The back of a guide robot's head, 500 a year, closes a front half whose outline at the seam is a rounded oval 182 mm wide and 204 mm high. From the head's centre on the vertical neck axis, with y backward, the front half carries a lip that reaches y +2 and lies 1.4 to 1.7 mm under the skin; an inner steel frame offers M4 threads on its rear face at y 42, x ±18, z -58 and -30 mm, for screws from behind; and a fixed neck collar of 48 mm diameter rises inside to z -88. The head turns 48 degrees each way about that collar, and a visitor who forces it round against the drive's 2 N m pushes with about 22 N at its side.

Four deep screw seats and a fine seam in one visible piece call for injection moulding. I use ABS, painted, with a wall of 2.5 mm at the rear end that grows to about 3 mm round the sides. The skull closes to a small round end 96 mm behind the neck axis, and everything draws straight backward.

The threads lie at y 42, far inside the skin. Each screw therefore gets a well that runs from the skin down to the frame: 8.5 mm bore for a 7 mm head, 1.8 mm wall and a 2.5 mm floor. A short M4 screw then clamps solid plastic against steel, and the 22 N at the side is no trouble for four of them.

At the seam the inside is rebated to take the front half's lip. They overlap by 1.6 mm, which hides the 0.8 mm gap. The rebate is 0.8 mm deeper than the lip, so the halves seat on the frame and not on each other.

The neck opening is 56 mm across, 4 mm clear of the collar all round.

The part in FreeCAD (millimetres):

```python
"""Head rear. z counts from the floor: the head's centre is at z 1409, on the neck axis."""

import math
import FreeCAD as App
import Part
from FreeCAD import Vector


def tan(degrees):
    return math.tan(math.radians(degrees))


def corners(w, h, at=(0, 0)):
    return [(at[0] + i * w / 2, at[1] + j * h / 2) for i in (-1, 1) for j in (-1, 1)]


CLEAR = {3: 3.4, 4: 4.5, 5: 5.5, 6: 6.6, 8: 9}  # ISO 273 medium
MOULDED = 2.5
SEAM = 0.8
WELL_D, WELL_WALL = 8.5, 1.8  # moulded screw wells
HEAD_Z, HEAD_FULL = 1409, 2.6
FACE = [(SEAM / 2, 91, -102, 102), (16, 89, -101, 99), (32, 84, -100, 90), (46, 76, -98, 77)]
SKULL = [(SEAM / 2, 91, -102, 102), (20, 89, -100, 100), (42, 82, -92, 93), (62, 70, -77, 81), (80, 51, -54, 61), (92, 27, -27, 34), (96, 8, -5, 13)]
NECK_HOLE = 56
HEAD_LAP = 2  # the lip ends a whole seam short of the rebate's floor, so that both halves seat on the frame
HEAD_REBATE = [(0, 1.25), (HEAD_LAP + SEAM, 1.5)]
HEAD_FRAME_Y = (-30, 42)
HEAD_WELLS = corners(36, 28, (0, 1365))
Y_AXIS = Vector(0, 1, 0)


def spline(points, first, last):
    """A cubic spline through the points, one unit of parameter apart, with these end derivatives."""
    n = len(points) - 1
    slopes = [first] + [(points[i + 1] - points[i - 1]) * 0.5 for i in range(1, n)] + [last]
    # Relax the inner derivatives until the curvature is continuous
    for _ in range(40):
        for i in range(1, n):
            slopes[i] = ((points[i + 1] - points[i - 1]) * 3 - slopes[i - 1] - slopes[i + 1]) * 0.25
    poles = [points[0], points[0] + first * (1 / 3)]
    for i in range(1, n):
        after = points[i] + slopes[i] * (1 / 3)
        before = points[i + 1] - slopes[i + 1] * (1 / 3)
        poles.append(after * 2 - before)
    poles += [points[n] - last * (1 / 3), points[n]]
    curve = Part.BSplineCurve()
    curve.buildFromPolesMultsKnots(poles, [4] + [1] * (n - 1) + [4], [float(k) for k in range(n + 1)], False, 3)
    return curve


def section(at, half, high, n):
    """An upright outline around a point, half to each side and high above and below it. n: 2 an ellipse, 4 nearly square."""
    turns = [k * math.pi / 400 for k in range(401)]
    rise = [math.sin(t) ** (2 / n) if 0 < k < 400 else 0 for k, t in enumerate(turns)]
    fine = [Vector(half * math.copysign(abs(math.cos(t)) ** (2 / n), math.cos(t)), 0, high * r) for t, r in zip(turns, rise)]
    run = [0]
    for a, b in zip(fine, fine[1:]):
        run.append(run[-1] + (b - a).Length)
    step = run[-1] / 12
    points, i = [fine[0]], 0
    for k in range(1, 12):
        s = k * step
        while run[i + 1] <= s:
            i += 1
        points.append(fine[i] + (fine[i + 1] - fine[i]) * ((s - run[i]) / (run[i + 1] - run[i])))
    points.append(fine[-1])
    edges = []
    for way in (1, -1):
        curve = spline([at + p * way for p in points], Vector(0, 0, way * step), Vector(0, 0, -way * step))
        edges.append(curve.toShape())
    return Part.Wire(edges)


def even(rows, count):
    """Rows at even steps, on curves that pass through the given ones and never overshoot them."""
    steps = [math.hypot(b[0] - a[0], max(abs(v - u) for u, v in zip(a[1:], b[1:]))) for a, b in zip(rows, rows[1:])]
    rates = [[(v - u) / h for u, v in zip(a, b)] for a, b, h in zip(rows, rows[1:], steps)]
    slopes = [rates[0], *([2 * p * q / (p + q) if p * q > 0 else 0 for p, q in zip(a, b)] for a, b in zip(rates, rates[1:])), rates[-1]]
    out = []
    for i in range(count):
        s, k = i * sum(steps) / (count - 1), 0
        while k < len(steps) - 1 and s > steps[k]:
            s, k = s - steps[k], k + 1
        t, h = s / steps[k], steps[k]
        out.append([(1 + 2 * t) * (1 - t) ** 2 * a + t * (1 - t) ** 2 * h * p + t * t * (3 - 2 * t) * b + t * t * (t - 1) * h * q for a, b, p, q in zip(rows[k], rows[k + 1], slopes[k], slopes[k + 1])])
    return out


def loft(wires):
    return Part.makeLoft(wires, True, False, False, 8)


def head_form(rows, side, wall=0.0, past=0.0):
    """A cup of the head that closes toward the front (-1) or rear (1); with wall, the room inside it."""
    rows = even(rows, 12)
    first, last, wires = rows[0][0], rows[-1][0], []
    for y, half, chin, crown in rows:
        share, shrink = (y - first) / (last - first), wall * 1.1 * half / rows[0][1]
        at = Vector(0, side * (y - wall * share - past * (1 - share)), HEAD_Z + (chin + crown) / 2)
        wires.append(section(at, half - shrink, (crown - chin) / 2 - shrink, HEAD_FULL))
    return loft(wires)


def boss(height, d, at):
    """A drafted post that widens from its end at this point toward the wall."""
    return Part.makeCone(d / 2, d / 2 + height * tan(0.75), height, at, Y_AXIS)


def neck_opening():
    return Part.makeCylinder(NECK_HOLE / 2, 40, Vector(0, 0, HEAD_Z - 80 - 40))


def head_lap(rows):
    y, half, chin, crown = FACE[0]
    return loft([section(Vector(0, y, HEAD_Z), half - under, crown - under, HEAD_FULL) for y, under in rows])


def head_wells():
    return [Vector(x, HEAD_FRAME_Y[1], z) for x, z in HEAD_WELLS]


room = head_form(SKULL, 1, MOULDED, 1)
for at in head_wells():
    room = room.cut(boss(60, WELL_D + 2 * WELL_WALL, at))

shell = head_form(SKULL, 1)
shell = shell.cut(head_lap(HEAD_REBATE))
shell = shell.cut(room)
shell = shell.cut(neck_opening())
for at in head_wells():
    shell = shell.cut(boss(60, WELL_D, at + Y_AXIS * MOULDED))
    shell = shell.cut(Part.makeCylinder(CLEAR[4] / 2, 3 * MOULDED, at - Y_AXIS * (1.5 * MOULDED), Y_AXIS))

result = shell
Part.show(result)
```
